The front lip of a scrubbing robot's squeegee keeps suction in while it lets the floor's water through to a blade behind. It lies against the front of a steel wall curved to an 830 mm radius, whose lower edge is 28 mm above the floor. Six M4 screws, 48 mm above the floor and 100 mm apart across the machine, clamp it under a steel strip. The beam overhead leaves 77 mm of height. The brushes ahead wet a path 464 mm wide, and more in turns. Air leaves the squeegee through a 29 mm bore. The lip drags over wet tiles with detergent and is lifted for reversing. Yearly need: 1,000, plus spares.

The lip must bend over tile joints and spring back, so it is natural rubber, 3 mm thick. It is cut flat from sheet on a steel-rule die; the clamp then lays it round the curve, so no mould is needed.

It spans 590 mm straight across, 63 mm past the wetted path on each side, to catch what runs outward in turns. It is 72 mm high: 28 mm hang free below the wall and bend, the rest is clamped.

A plain edge would push the water ahead of it. Seven notches, 6 mm wide and 9 mm high at 80 mm spacing, let it in. Together they open 378 mm², little more than half of the 660 mm² in the outlet's bore. That keeps the air fast at the floor, where it has to carry the water along. The screw holes are 4.5 mm, so a blade goes on without stretching.

CAD program (CadQuery, mm):

```python
"""Front blade."""

import math
import cadquery as cq

BLADE_TOP = 72
FRONT_ARC = (214, 830)  # apex and radius of the face that the blade lies on
FRONT_BLADE = 3
BLADE_HALF, BLADE_SCREWS, BLADE_SCREW_Z = 295, range(-250, 251, 100), 48
SCREW_HOLE = 4.5


def sin(angle):
    return math.sin(math.radians(angle))


def cos(angle):
    return math.cos(math.radians(angle))


def arc_angle(arc, y):
    return math.degrees(math.asin(y / arc[1]))


def around_arc(tool, arc, y):
    """Turn a tool at the arc's apex about the arc's axis, to y on its face."""
    x = arc[0] - arc[1]
    return tool.rotate((x, 0, 0), (x, 0, 1), arc_angle(arc, y))


BLADE_NOTCHES, NOTCH = (-240, -160, -80, 0, 80, 160, 240), (6, 9)  # let the water in


def make_front_blade():
    apex, radius = FRONT_ARC
    inner = radius - FRONT_BLADE
    a = arc_angle(FRONT_ARC, BLADE_HALF)

    # the rolled strip
    blade = (
        cq.Workplane("XY", origin=(apex - radius, 0, 0))
        .moveTo(radius * cos(a), -radius * sin(a))
        .threePointArc((radius, 0), (radius * cos(a), radius * sin(a)))
        .lineTo(inner * cos(a), inner * sin(a))
        .threePointArc((inner, 0), (inner * cos(a), -inner * sin(a)))
        .close()
        .extrude(BLADE_TOP)
    )

    # the holes of the blade's screws
    screw = (
        cq.Workplane("YZ", origin=(apex - FRONT_BLADE - 1, 0, BLADE_SCREW_Z))
        .circle(SCREW_HOLE / 2)
        .extrude(FRONT_BLADE + 2)
    )
    for y in BLADE_SCREWS:
        blade = blade.cut(around_arc(screw, FRONT_ARC, y))

    notch = cq.Workplane("XY", origin=(apex, 0, 0)).box(12, NOTCH[0], 2 * NOTCH[1])
    for y in BLADE_NOTCHES:
        blade = blade.cut(around_arc(notch, FRONT_ARC, y))
    return blade


result = make_front_blade()
```
